The rear end of a shielded radio-frequency box is open and needs a wall that also holds two connectors. Measure x from the box's middle, z up from its base plate and forward from the box's rear end, in mm.

The base plate has M4 threads at x -88, 0 and 88, 11 forward. A folded hood comes down over everything afterwards. Inside it is 201 wide and 125.5 high, and its top has 4.5 holes at x ±25 and ±75, also 11 forward, for screws from above. A circuit board begins 23 forward.

An N jack with a 15.88 thread sits at x 70, z 25, level with the strip that it feeds. A control socket with a 16 mm thread sits at x -75, z 55. Both are tightened with nuts, and their cables are pulled by hand. The wall must conduct to base and hood, because it closes the shield. It works in dry air at cabinet temperature. Yearly need: 150.

To close a shield, the wall needs broad metal contact along its bottom and top edges, so each edge becomes a flange. The part is a channel of 2 mm 5052, laser cut, bent twice and left unpainted so that it conducts.

It is 198 wide, which leaves 1.5 at each side for the hood to slide down, and 125.5 high, so the hood rests on it. Both flanges point forward and are 18 deep. That keeps the rear face flat for the connectors and leaves 5 mm to the circuit board.

The foot has three 4.5 holes for the base screws. With the upper flange directly above them, a key could not reach, so that flange has the same three holes. Between them it carries four pressed-in M4 nuts for the hood's screws. Both connectors pass through 16.2 holes, which suit the 15.88 and the 16 thread.

The part in OpenSCAD (millimetres):

```openscad
// Match end wall.

$fn = 96;

CLEARANCE = 4.5;  // M4
CLINCH_HOLE = 5.4;  // M4
SKIN = 1.5;  // the hood's sheet
SHEET = 2;  // this wall's sheet; its inside bend radius is one thickness
HOOD_W = 204;
HOOD_H = 127;
MATCH_WALL_W = HOOD_W - 4 * SKIN;
MATCH_WALL_H = HOOD_H - SKIN;
WALL_FOOT = 18;
WALL_SCREW = 11;
WALL_SCREW_XS = [-88, 0, 88];
WALL_NUT_XS = [-75, -25, 25, 75];
MATCH_PORT = [-75, 55];
VARICAP_X = 48;
LUG_X = 22;
STRAP_Z = 25;
RF_IN_X = VARICAP_X + LUG_X;
JACK_HOLE = 16.2;
eps = 0.01;

// The wall's section, y to the right and z up: foot, wall and flange, bent from one sheet.
module section() {
    intersection() {
        difference() {
            offset(r = 2 * SHEET) bend_core();
            offset(r = SHEET) bend_core();
        }
        translate([-WALL_FOOT, 0]) square([WALL_FOOT, MATCH_WALL_H]);
    }
}

// Its right-hand corners are the centres of the bends.
module bend_core() {
    translate([-2 * WALL_FOOT, 2 * SHEET])
        square([2 * WALL_FOOT - 2 * SHEET, MATCH_WALL_H - 4 * SHEET]);
}

// An upright wall with its rear face at y = 0, and a foot and a flange for the hood toward the front.
module match_wall() {
    difference() {
        translate([-MATCH_WALL_W / 2, 0, 0])
            rotate([90, 0, 90])
                linear_extrude(MATCH_WALL_W) section();

        // the key reaches the foot's screws through the flange
        for (x = WALL_SCREW_XS)
            translate([x, -WALL_SCREW, -eps])
                cylinder(d = CLEARANCE, h = MATCH_WALL_H + 2 * eps);

        for (x = WALL_NUT_XS)
            translate([x, -WALL_SCREW, MATCH_WALL_H - SHEET - eps])
                cylinder(d = CLINCH_HOLE, h = SHEET + 2 * eps);
    }
}

difference() {
    match_wall();

    // N jack and M12 socket
    for (p = [[RF_IN_X, STRAP_Z], MATCH_PORT])
        translate([p[0], eps, p[1]])
            rotate([90, 0, 0])
                cylinder(d = JACK_HOLE, h = SHEET + 2 * eps);
}
```
